Behind this door on a robot's connector plate sit the lithium cell and small circuit board that keep the encoders' counts, and both should come out with it. Measured from the door's centre and seen from inside (right, up, mm), it closes a window of 53 × 72 and meets M4 threads in the plate at (±32, ±33); the tip of an earth screw, M4, stands 1 mm out of the plate at (−32, −12). The board stands on M3 posts at (±19, 7) and (±19, 29), the 26 g cell hangs in a clip with a 2 mm foot and an M4 screw at (0, −6), and neighbouring parts leave 41 to each side and 47 above and below. It works in a dusty welding shop, and 1,000 are made a year.

The door is a flat plate that carries only some 50 g, so I cut it by laser from 4 mm mild steel and zinc-plate it. The thickness comes from the clip's thread: 4 mm gives an M4 screw nearly six turns, and an M4 × 6 through the 2 mm clip foot ends flush with the outside.

The outline is 76 × 83 mm. It laps the window by 11.5 mm at the sides, where the door's screws stand, and by 5 to 6 mm above and below. A fifth 4.5 mm hole clears the tip of the earth screw, so the door lies flat. The board's posts are screwed on through four 3.4 mm holes. With cell and board both on its inner face, four screws bring everything out to the light.

The model, in CadQuery:

```python
"""Battery door, drawn where it stands on the robot: its centre is at y = 49, z = 74, and its inner face at x = -316. Seen from inside, y runs right and z up."""

import cadquery as cq

CLEAR = {3: 3.4, 4: 4.5}

BOX_BACK = -312
PLATE_T, DOOR_T = 4, 4
PLATE_X = BOX_BACK - PLATE_T
DOOR_CENTRE = (49, 74)
DOOR_SCREWS = [(DOOR_CENTRE[0] + u, DOOR_CENTRE[1] + v) for u in (-32, 32) for v in (-33, 33)]
BOARD_AT = (49, 92)
BOARD_HOLES = [(-19, 11), (19, 11), (-19, -11), (19, -11)]
BOARD_POSTS = [(BOARD_AT[0] + u, BOARD_AT[1] + v) for u, v in BOARD_HOLES]
CELL_CLIP, PLATE_EARTH = (49, 68), (17, 62)

door = (
    cq.Workplane("YZ", origin=(PLATE_X, 0, 0))
    .moveTo(DOOR_CENTRE[0], DOOR_CENTRE[1] + (41 - 42) / 2)
    .rect(2 * 38, 42 + 41)
    .extrude(-DOOR_T)
    .edges("|X")
    .fillet(4)
)

result = (
    door.copyWorkplane(cq.Workplane("YZ", origin=(PLATE_X, 0, 0)))
    .pushPoints(DOOR_SCREWS + [PLATE_EARTH])
    .hole(CLEAR[4])
    .pushPoints(BOARD_POSTS)
    .hole(CLEAR[3])
    # battery clip
    .pushPoints([CELL_CLIP])
    .hole(4)
)
```
